Two of a spraying drone's four rotors turn clockwise, seen from above. Each has two of these blades, which fold back for transport: 12,000 a year.

Datum: the fold pivot, a vertical axis 32 mm from the motor shaft.

- The blade turns on a bush of 7.98 mm diameter between two level plates, 13 mm apart inside. A washer 1 mm thick and 16 mm across lies against each plate.
- A round spacer of 30 mm diameter stands on the shaft between the plates. The blade must fold at least 90 degrees each way.
- The tip stays within 400 mm of the shaft.
- Target per blade: 75 N of lift at 4,200 rpm for no more than 3 N m of shaft torque; hover is at 2,700 rpm.
- Rain, spray, grit and sunlight. Users replace damaged blades, so they must be cheap.

Lift and torque set the blade's outline, and the pull at 4,200 rpm sets its root. Cheap spares at this volume mean injection moulding, in glass-filled nylon.

The tip is 381 mm from the shaft. Seen from above, the chord grows to 66 mm and falls to 16 mm at the tip, while the pitch drops from 17.5 to 6.5 degrees. The trailing edge is 0.6 mm thick over most of the span.

The pull is estimated at 2.6 kN. A boss 17 mm across and 11 mm high fills the space between the washers. With the 26 x 6 mm shank, it leaves (26 - 8.2) x 6 + (17 - 8.2) x 5 = 151 mm² beside the hole, or 17 MPa on average; the peak at the hole is several times that. The shank runs out into the aerofoil over 16 mm. Folded, its side meets the spacer at 119 degrees.

Nylon untwists under load, so lift may be nearer 65 N. Lift, torque and flutter must be tested.

So must the root. Its peak is about 3.5 x 17 = 60 MPa, against some 110 MPa for moist nylon at room temperature, and perhaps half that, 55 MPa, where the melt rejoins round the hole. A seam beside the hole, where the peak lies, could thus crack at 4,200 rpm. So the mould must be gated at the middle of the shank's round end: the seam then runs outward from the hole, along the pull. Before any flight, moist blades must survive 5,000 rpm in a closed guard, where the pull is 2.6 x (5,000 / 4,200)² = 3.7 kN.

The model, in FreeCAD:

```python
"""Blade CW."""

import math
import FreeCAD as App
import Part
from FreeCAD import Vector

Z = Vector(0, 0, 1)
BOTH = (-1, 1)
DRAFT = 1  # degrees, mouldings
BUSH_D = 8
PROP_D, BLADE_PIVOT = 762, 32
SHANK_W = 26
SHANK_T = 6
SHANK_L = 26
SHANK_BLEND = 16  # the shank runs out into the aerofoil
BLADE_BOSS_D, BLADE_BOSS_H = 17, 11  # round the eye, which carries the blade's pull
BLADE_RISE = 18  # of the tip
BLADE = [  # at even steps from shank to tip: chord seen from above, pitch angle, upright thickness, that of the trailing edge, camber
    (24, 0, 5.6, 4, 0), (32, 8, 5.6, 2.6, 0.6), (50, 17, 5.4, 1.3, 1.6), (62, 17.5, 5.2, 0.8, 2.8), (66, 16, 5.1, 0.6, 3.2), (66, 14, 4.9, 0.6, 3.2),
    (64, 12.5, 4.7, 0.6, 3.1), (60, 11, 4.4, 0.6, 2.9), (56, 9.5, 4, 0.6, 2.7), (51, 8.5, 3.6, 0.6, 2.5), (46, 8, 3.2, 0.6, 2.2), (39, 7.5, 2.8, 0.6, 1.8),
    (31, 7, 2.3, 0.6, 1.2), (16, 6.5, 1.6, 0.6, 0.3)]


def tan(angle):
    return math.tan(math.radians(angle))


def rod(at, direction, d, length, draft):
    """A round boss from a point; it narrows by its draft."""
    return Part.makeCone(d / 2, d / 2 - length * tan(draft), length, at, direction)


def pad(x, y, z):
    """A rectangle across the blade, from -y to y and -z to z."""
    corners = [Vector(x, -y, -z), Vector(x, y, -z), Vector(x, y, z), Vector(x, -y, z)]
    return Part.makePolygon([*corners, corners[0]])


def blade_stations():
    first, last = SHANK_L - 3, PROP_D / 2 - BLADE_PIVOT
    shares = [k / (len(BLADE) - 1) for k in range(len(BLADE))]
    return [(first + (last - first) * u, BLADE_RISE * u * u, *row) for u, row in zip(shares, BLADE)]


def aerofoil(x, z, chord, pitch, thick, edge, camber):
    """A cambered section with a round nose and a thin tail; the nose is the high end."""
    shape = ((0, 0, 0), (0.012, 0.31, 0.06), (0.05, 0.59, 0.23), (0.15, 0.89, 0.61), (0.32, 1, 0.96), (0.65, 0.72, 0.83), (1, edge / thick, 0))  # shares of chord, thickness and camber
    upper, lower = ([Vector(x, chord * (0.45 - u), z + chord * (0.45 - u) * tan(pitch) + arch * camber + side * f * thick / 2) for u, f, arch in shape] for side in (1, -1))
    steps = [math.sqrt(u) for u, _, _ in shape]
    curve = Part.BSplineCurve()
    curve.interpolate(Points=[*lower[:0:-1], *upper], Parameters=[1 - u for u in steps[:0:-1]] + [1 + u for u in steps])
    return Part.Wire([curve.toShape(), Part.LineSegment(upper[-1], lower[-1]).toShape()])


def make_blade_ccw():
    blade = Part.makeLoft([aerofoil(*row) for row in blade_stations()], True, False, False, 8)

    r, bottom = SHANK_W / 2, -SHANK_T / 2
    arc = Part.Arc(Vector(0, r, bottom), Vector(-r, 0, bottom), Vector(0, -r, bottom)).toShape()
    sides = Part.makePolygon([Vector(0, -r, bottom), Vector(SHANK_L, -r, bottom), Vector(SHANK_L, r, bottom), Vector(0, r, bottom)])
    shank = Part.Face(Part.Wire([arc, sides])).extrude(Z * SHANK_T)

    blend = Part.makeLoft([pad(x, k * SHANK_W / 2, k * SHANK_T / 2) for x, k in ((SHANK_L, 1), (SHANK_L + SHANK_BLEND, 0.5))], True)
    bosses = [rod(Z * (s * SHANK_T / 2), Z * s, BLADE_BOSS_D, (BLADE_BOSS_H - SHANK_T) / 2, DRAFT) for s in BOTH]
    blade = blade.fuse(shank).fuse(blend).fuse(bosses).removeSplitter()
    return blade.cut(Part.makeCylinder(BUSH_D / 2 + 0.1, 2 * BLADE_BOSS_H, Z * -BLADE_BOSS_H))


result = make_blade_ccw().mirror(Vector(0, 0, 0), Vector(0, 1, 0))
Part.show(result)
```
